Between two horizontal plates, 40 mm apart face to face, small posts hold up the thin side and end walls of a drone's electronics bay; it is wet outdoors, and 2,400 are needed a year. One M3 screw enters each end by 6 mm on the post's axis, and the wall's inner face stands 4 mm from that axis, with two M3 screws that come through it 6 mm above and below mid-height and enter up to 6.5 mm. Some posts also take the 60 N tug of a folded arm pulled out of its clip.

The wall needs a flat to lie on, 4 mm from the screw axis. An 8 mm square bar gives exactly that without any milling, so the post is sawn to 40 mm, then drilled and tapped in a jig. In 6061 the bar leaves 2.5 mm of metal beside each M3 thread, ample for a 60 N tug.

The end holes have 7 mm of full thread, and their drill points stop about 9 mm in. The cross holes begin 12.5 mm from the end, so the two never meet. I run the cross holes right through: the post can then be fitted with either face to the wall and either end up, and the tap has a free way out. Tumbling takes off the saw burrs, and anodising guards against the wet.

The part in build123d (millimetres):

```python
"""Wall post."""

import math
from build123d import *

PITCH = {3: 0.5, 4: 0.7, 5: 0.8}
POST_SCREW_IN = 6
DECK_GAP = 40
DECK_IN = DECK_GAP / 2
POST = 8
POST_HOLE_Z = 6
FLIP = Rot(180, 0, 0)


def tan(degrees):
    return math.tan(math.radians(degrees))


def tap_depths(d, engaged):
    """Depth of the full thread and of the drilled hole for a screw that enters so far."""
    thread = engaged + 2 * PITCH[d]
    return thread, thread + 3 * PITCH[d]


def drill_point(d, depth, angle=140):
    return [(d / 2, -depth), (0, -depth - d / 2 / tan(angle / 2))]


def tapped(d, engaged):
    """A blind tapped hole, down from z = 0."""
    (thread, depth), core = tap_depths(d, engaged), d - PITCH[d]
    return turned([(0, 0), (d / 2, 0), (d / 2, -thread), (core / 2, -thread), *drill_point(core, depth)])


def turned(profile, axis=Axis.Z):
    """A round body from (radius, place along the axis)."""
    with BuildPart() as body:
        with BuildSketch(Plane.XZ):
            Polygon(*(profile if axis == Axis.Z else [(x, r) for r, x in profile]), align=None)
        revolve(axis=axis)
    return body.part


def holes(*groups):
    with BuildSketch() as circles:
        for d, places in groups:
            with Locations(*places):
                Circle(d / 2)
    return circles.sketch


with BuildPart() as post:
    Box(POST, POST, DECK_GAP)
    with Locations(Pos(0, 0, DECK_IN), FLIP * Pos(0, 0, DECK_IN)):
        add(tapped(3, POST_SCREW_IN), mode=Mode.SUBTRACT)
    with BuildSketch(Plane.XZ):
        add(holes((3, [(0, -POST_HOLE_Z), (0, POST_HOLE_Z)])))
    extrude(amount=POST, both=True, mode=Mode.SUBTRACT)

result = post.part
```
